- Holds the two bearings of a driven wheel outside a robot's hull wall.
- Datum: the wall's outer face, distances outward along the axle.
- Wall: 80 mm bore, free for the first 6 mm inward. The axle's inner end fits a spline in the gearbox behind it, and must line up with that. Eight M8 screws on a 100 circle, equally spaced, each with an O-ring under its head.
- Bearings: two taper rollers 30206 (62 outside, 17.25 wide), the cones' wide faces turned away from each other, at 22 to 39.25 and 97.75 to 115.
- Shaft seal 38 × 62 × 7 outside the outer bearing. The axle is 38 thick there, and its own flange starts at 126.
- Load: 981 N upward at 162 out, together with 687 N sideways at the tyre's tread, 266 from the axis.
- Mud and hosing, IP65, -20 to +40 °C, and warm from the drive.
- 40 a year.

Both bearing seats must share one axis, so this is a turned part in 6061-T6, bored from each end. A 56 mm bore between the seats leaves a shoulder for each cup.

Steel cups loosen in warm aluminium. The seats are drawn 0.06 under 62, the tight end of their R7 band, and aluminium outgrows steel by about 11 millionths per kelvin, so at that size the cups stay tight until some 88 K above room temperature. At the loose end, 0.03 under, that falls to 44 K, and with a cup 0.016 under size to some 20 K, which a hot day alone can reach. The press fit is therefore not enough by itself: both cups must be set in bearing retaining compound.

The barrel is 76 outside, a 7 mm wall over the cups. Where it meets the foot, the load makes 981 × 0.148 + 687 × 0.266 = 328 N m, or 14 MPa. The barrel ends at 124, flush with the seal and 2 short of the axle's flange.

The foot is 124 across and 14 thick. Its O-ring groove runs outside the screw circle, and the screws seal under their own heads, so the joint is sealed before water gets to the threads. A 5 mm spigot enters the wall with 0.12 of play, which lets the axle's end in the gearbox do the centring.

The model, in OpenSCAD:

```openscad
// Axle housing. The axle's end in the gearbox centres it before its screws are tightened.
//
// z runs outward along the axle from the hull's middle, so the wall's outer face lies at z = 180.

$fn = 180;
eps = 0.01;

CLEARANCE = 9;  // for M8
LEAD_IN = 0.5;
WIDE_SLIP = 0.12;
HULL_HALF = 180;
GROOVE = [1.35, 0.78];  // width and depth of a face seal's groove, in cord diameters
TAPER = [30, 62, 17.25];  // tapered roller bearings 30206
INNER_TAPER = 202;
OUTER_TAPER = 277.75;
GEAR_SPIGOT = 80;
GEAR_PCD = 100;
AXLE_FOOT = 14;
AXLE_MOUTH = 304;
FOOT_D = 124;
AXLE_RING = [113, 2];

foot = HULL_HALF + AXLE_FOOT;
race = TAPER[1] - 0.06;  // R7; with retaining compound, the cups stay tight in warm aluminium
width = TAPER[2];
spigot = GEAR_SPIGOT - WIDE_SLIP;

module ring(pcd, count, start = 0, z = 0) {
    for (k = [0 : count - 1])
        rotate([0, 0, start + 360 * k / count])
            translate([pcd / 2, 0, z])
                children();
}

function toward(from, to, distance) = from + (to - from) * distance / norm(to - from);

// Half section of a turned piece, from corners [diameter, z] or [diameter, z, chamfer].
module section(corners) {
    n = len(corners);
    at = [for (c = corners) [c[0] / 2, c[1]]];
    polygon([
        for (k = [0 : n - 1])
            each len(corners[k]) > 2
                ? [for (side = [at[(k + n - 1) % n], at[(k + 1) % n]]) toward(at[k], side, corners[k][2])]
                : [at[k]]
    ]);
}

// A hole below the place where it is put.
module screw_hole(clearance, depth) {
    translate([0, 0, -depth - eps])
        cylinder(d = clearance, h = depth + 2 * eps);
}

// For an O-ring, in a face at z that looks down.
module face_groove(bore, cord, z = 0) {
    middle = bore + cord;
    width = GROOVE[0] * cord;
    depth = GROOVE[1] * cord;
    rotate_extrude()
        translate([(middle - width) / 2, z - eps])
            square([width, depth + eps]);
}

difference() {
    rotate_extrude()
        section([
            [race, HULL_HALF - 5, 1],
            [spigot, HULL_HALF - 5, LEAD_IN],
            [spigot, HULL_HALF],
            [FOOT_D, HULL_HALF, LEAD_IN],
            [FOOT_D, foot, 1],
            [76, foot, 3],
            [76, AXLE_MOUTH, 1],
            [race, AXLE_MOUTH, 1],
            [race, OUTER_TAPER],
            [56, OUTER_TAPER],
            [56, INNER_TAPER + width],
            [race, INNER_TAPER + width]
        ]);
    face_groove(AXLE_RING[0], AXLE_RING[1], HULL_HALF);
    ring(GEAR_PCD, 8, 0, foot)
        screw_hole(CLEARANCE, AXLE_FOOT);
}
```
